A knob on top of our headset moves the crown pad up and down by 20 mm. Design the screw between them. The pad must stay where it is left, with no lock. Zero is the underside of the cap's bearing, positive upward.

- Bearing: plastic, 3.5 mm thick, bore 8.3 mm, with a 14 mm recess below it.
- Knob: underside at 4.2, hub 13 mm high, bore 8 mm with a flat 3 mm from the axis. An M3 screw holds it from above, and a spring under it pulls the screw up against the bearing.
- Nut in the crown: brass M6 × 1, 6 mm long. Its top is at −2 with the crown up and at −22 with it down. Below it the crown's bore is 9.8 mm at its narrowest. Both ends need a stop.
- With the crown up, nothing may reach below −32, where the wearer's pad begins.

The hardest twist by hand is 2 N m. 150 a year.

M6 with a 1 mm pitch climbs at about 3.4 degrees, well under the friction angle of brass on brass, so the pad's load can't turn it back. Twenty turns cover the 20 mm. Free-cutting brass turns cleanly, threads and all.

A 12 mm collar, 2 mm thick, bears under the cap and also stops the crown at the top. Above it, an 8 mm stem passes the bearing and carries the knob on a flat, with an M3 thread in its end.

The thread ends at −28, level with the nut's lower face at full travel. A second M3 hole there takes a screw and a 9 mm washer, which stop the nut. The screw's head ends at −31.2, inside the limit. At 2 N m against this stop, with a friction of 0.15, the nut pulls on the screw with about 1.8 kN and drags it the way it loosens. Class 4.8 is proof to only 1.56 kN, so the screw must be class 8.8 (2.9 kN), with a dry adhesive locking coat on its thread.

That hole makes the weakest section: a 4.8 mm thread root with 3 mm taken out. At 2 N m its shear stress is about 110 MPa, which half-hard C360 stands.

The part in build123d (millimetres):

```python
"""Crown spindle. The brief's zero, the underside of the cap's bearing, is at z = 125.5 here."""

import math
from build123d import *

CROWN_TRAVEL = 20
TOP_CAP_Z = (125.5, 129)
NUT_Z = 123.5
NUT_L = 6
KNOB_HUB = 13
KNOB_GAP = 0.7
STEM_D = 8
STEM_FLAT = 3
STEM_THREAD = 8.5
DOWN = (Align.CENTER, Align.CENTER, Align.MAX)


def tan(degrees):
    return math.tan(math.radians(degrees))


def turned(profile):
    """A solid of revolution about z from (radius, z) points."""
    with BuildPart() as solid:
        with BuildSketch(Plane.XZ):
            Polygon(*profile, align=None)
        revolve(axis=Axis.Z)
    return solid.part


def knob_stem(low, seat):
    """The 8 mm stem that carries a knob whose underside is at seat: its flat and its M3 hole."""
    top = seat + KNOB_HUB
    with BuildPart() as stem:
        add(turned([(0, low), (STEM_D / 2, low), (STEM_D / 2, top - 0.3), (STEM_D / 2 - 0.3, top), (0, top)]))
        with Locations((STEM_FLAT, 0, seat - 0.3)):
            Box(4, 10, 20, align=(Align.MIN, Align.CENTER, Align.MIN), mode=Mode.SUBTRACT)
        add(Pos(0, 0, top) * blind_thread(3, STEM_THREAD), mode=Mode.SUBTRACT)
    return stem.part


SPINDLE_END, TOP_KNOB_Z = NUT_Z - NUT_L - CROWN_TRAVEL, TOP_CAP_Z[1] + KNOB_GAP
SPINDLE_PROFILE = [(0, SPINDLE_END), (2.5, SPINDLE_END), (3, SPINDLE_END + 0.5), (3, NUT_Z - 2), (2.3, NUT_Z - 2), (2.3, NUT_Z), (6, NUT_Z), (6, TOP_CAP_Z[0]), (0, TOP_CAP_Z[0])]
PITCH = {3: 0.5, 4: 0.7, 5: 0.8, 6: 1, 8: 1.25}


def drilled(d, depth):
    """A blind hole from z = 0 down, with the drill's point."""
    return turned([(0, 0), (0, -depth - d / 2 / tan(59)), (d / 2, -depth), (d / 2, 0)])


def blind_thread(d, depth):
    """A tapped blind hole from z = 0 down, drilled four pitches deeper than its thread."""
    with BuildPart() as hole:
        add(drilled(d - PITCH[d], depth + 4 * PITCH[d]))
        Cylinder(d / 2, depth, align=DOWN)
    return hole.part


with BuildPart() as spindle:
    add(turned(SPINDLE_PROFILE))
    add(knob_stem(TOP_CAP_Z[0], TOP_KNOB_Z))
    add(Pos(0, 0, SPINDLE_END) * Rot(180, 0, 0) * blind_thread(3, STEM_THREAD), mode=Mode.SUBTRACT)

result = spindle.part
```
